For wet loads the user opens a small air valve on top of the vacuum pump. Your part holds and guides its spindle. Heights are from the flat top of the pump's frame, on the valve's axis.

The frame has a 5 mm air duct on the axis and two M4 threads 38 apart. The spindle seals on the frame round the duct. Its head is 13 across and 3.5 high; above it comes an M10 × 1 thread from 5.5 to 9.5, then a 7.9 stem. An O-ring on the stem, 8.6 across when free, sits at 15.5 and must hold the setting by friction. One and a half turns raise the spindle by 1.5, and there it must stop.

The knob is 30 outside and 26 inside; its skirt starts at 9.5 and its inner floor is at 19. Room air has to reach the head in a metered amount. 2,400 a year.

Everything here lies round one axis, so it is turned from 6061 bar, with the screw holes and the air hole drilled in a jig. It carries only hand force.

The spindle enters from below, because its head is wider than its thread. The head moves in a chamber 16 across and 5 deep; the chamber's roof stops it after 1.5. The thread runs from 5 to 11.5, so the spindle's 4 mm stay engaged when open.

The O-ring has to pass that thread unhurt. The core is 9, wider than the ring's 8.6, and a 20° cone then squeezes the ring into an 8 mm bore. That bore ends at 18.5, so it holds the ring at both ends of its travel and clears the knob's floor by 0.5.

The flange is 48 across and 9 thick. Counterbores sink the M4 heads, which clear the knob's rim by 0.5. A single 2.2 mm hole from the flange's edge meters the air into the chamber.

The part in FreeCAD (millimetres):

```python
"""Ballast body. The spindle's ring passes the thread's crests untouched, and a cone leads it into the bore."""

from math import radians, tan
import FreeCAD as App
import Part
from FreeCAD import Vector

CLEAR = {3: 3.4, 4: 4.5, 5: 5.5, 6: 6.6, 8: 9}


def slope(angle):
    return tan(radians(angle))


def pair(*spots):
    return [(side * a, b) for a, b in spots for side in (-1, 1)]


BALLAST_D = 48
BALLAST_T = 9
BALLAST_SPAN = 38
HUB_TOP = 18.5
HUB_OUT = 18
CHAMBER_D = 16
CHAMBER_H = 5
SPINDLE_M = 10
SPINDLE_BORE = 8
HUB_THREAD_TOP, HUB_CORE, HUB_CORE_TOP, RING_LEAD = 11.5, SPINDLE_M - 1, 13, 20


def turned(profile):
    """Revolves points (r, z) about z."""
    points = [Vector(x, 0, z) for x, z in profile]
    face = Part.Face(Part.makePolygon(points + points[:1]))
    return face.revolve(Vector(0, 0, 0), Vector(0, 0, 1), 360)


RING_CONE = [(HUB_CORE / 2, HUB_CORE_TOP), (SPINDLE_BORE / 2, HUB_CORE_TOP + (HUB_CORE - SPINDLE_BORE) / 2 / slope(RING_LEAD))]

r = BALLAST_D / 2
part = turned([(CHAMBER_D / 2, 0), (r, 0), (r, BALLAST_T - 0.5), (r - 0.5, BALLAST_T), (HUB_OUT / 2, BALLAST_T), (HUB_OUT / 2, HUB_TOP),
               (SPINDLE_BORE / 2, HUB_TOP), *RING_CONE[::-1], (HUB_CORE / 2, HUB_THREAD_TOP), (SPINDLE_M / 2, HUB_THREAD_TOP), (SPINDLE_M / 2, CHAMBER_H),
               (CHAMBER_D / 2, CHAMBER_H)])
for x, y in pair((BALLAST_SPAN / 2, 0)):
    part = part.cut(Part.makeCylinder(CLEAR[4] / 2, BALLAST_T, Vector(x, y, 0)))
    part = part.cut(Part.makeCylinder(7.5 / 2, 4.2, Vector(x, y, BALLAST_T - 4.2)))
part = part.cut(Part.makeCylinder(2.2 / 2, r, Vector(0, r, CHAMBER_H / 2), Vector(0, -1, 0)))  # meters the air

result = part
Part.show(result)
```
